Join the pivoting knuckle at the top of a drone's leg to the fitting that holds its skid. Both ends have round sockets of 25.15 mm bore, 33 mm deep at the knuckle and 24 mm at the foot, and their floors are 353 mm apart. An M3 bolt crosses each socket, 9 mm from the upper floor and 12 mm from the lower one; seen along the leg the two bolts are at right angles. The leg leans out 12.5° from plumb, and a firm touchdown pushes up on the skid, 12 mm beyond the lower floor, with 680 N. A small motor lifts the leg in flight, so weight counts. 200 a year, outdoors.

A plain tube does this, sawn to 353 mm from 25 x 0.8 mm 6061, drilled in a jig and anodised. It weighs about 58 g.

The lean turns 680 N into 680 x sin 12.5° = 147 N across the tube. At the knuckle's mouth, 332 mm from the skid, that is 49 N m. On a section modulus of 357 mm³ it gives 137 MPa, roughly half of what 6061-T6 stands before it bends.

The 3.1 mm holes fit the bolts closely, so they set the skid's direction while the adhesive in the sockets cures, and back it up afterwards. The upper hole runs fore and aft, on the neutral line of that bending, so it costs little strength.

The part in build123d (millimetres):

```python
"""Strut."""

from build123d import *

M3_CLOSE = 3.1
TUBE_WALL = 0.8
LEG_L = 388
KNUCKLE_FLOOR = -23
KNUCKLE_BOLT = -32
STRUT_D = 25
TEE_FLOOR = 12
TEE_BOLT = 24
DOWN = (Align.CENTER, Align.CENTER, Align.MAX)


def drilled(d, depth):
    """A hole down from each active location."""
    Cylinder(d / 2, depth, align=DOWN, mode=Mode.SUBTRACT)


def facing(origin, way):
    """A location whose z points the given way."""
    return Location(Plane(origin, z_dir=way))


STRUT_L = LEG_L - TEE_FLOOR + KNUCKLE_FLOOR
STRUT_HOLES = [(TEE_BOLT - TEE_FLOOR, (1, 0, 0), M3_CLOSE), (STRUT_L + KNUCKLE_BOLT - KNUCKLE_FLOOR, (0, 1, 0), M3_CLOSE)]
d = STRUT_D
length = STRUT_L
holes = STRUT_HOLES
wall = TUBE_WALL

with BuildPart() as part:
    with BuildSketch():
        Circle(d / 2)
        Circle(d / 2 - wall, mode=Mode.SUBTRACT)
    extrude(amount=length)
    for z, way, hole_d in holes:
        with Locations(facing(Vector(0, 0, z) + Vector(way) * d, way)):
            drilled(hole_d, 2 * d)

result = part.part
```
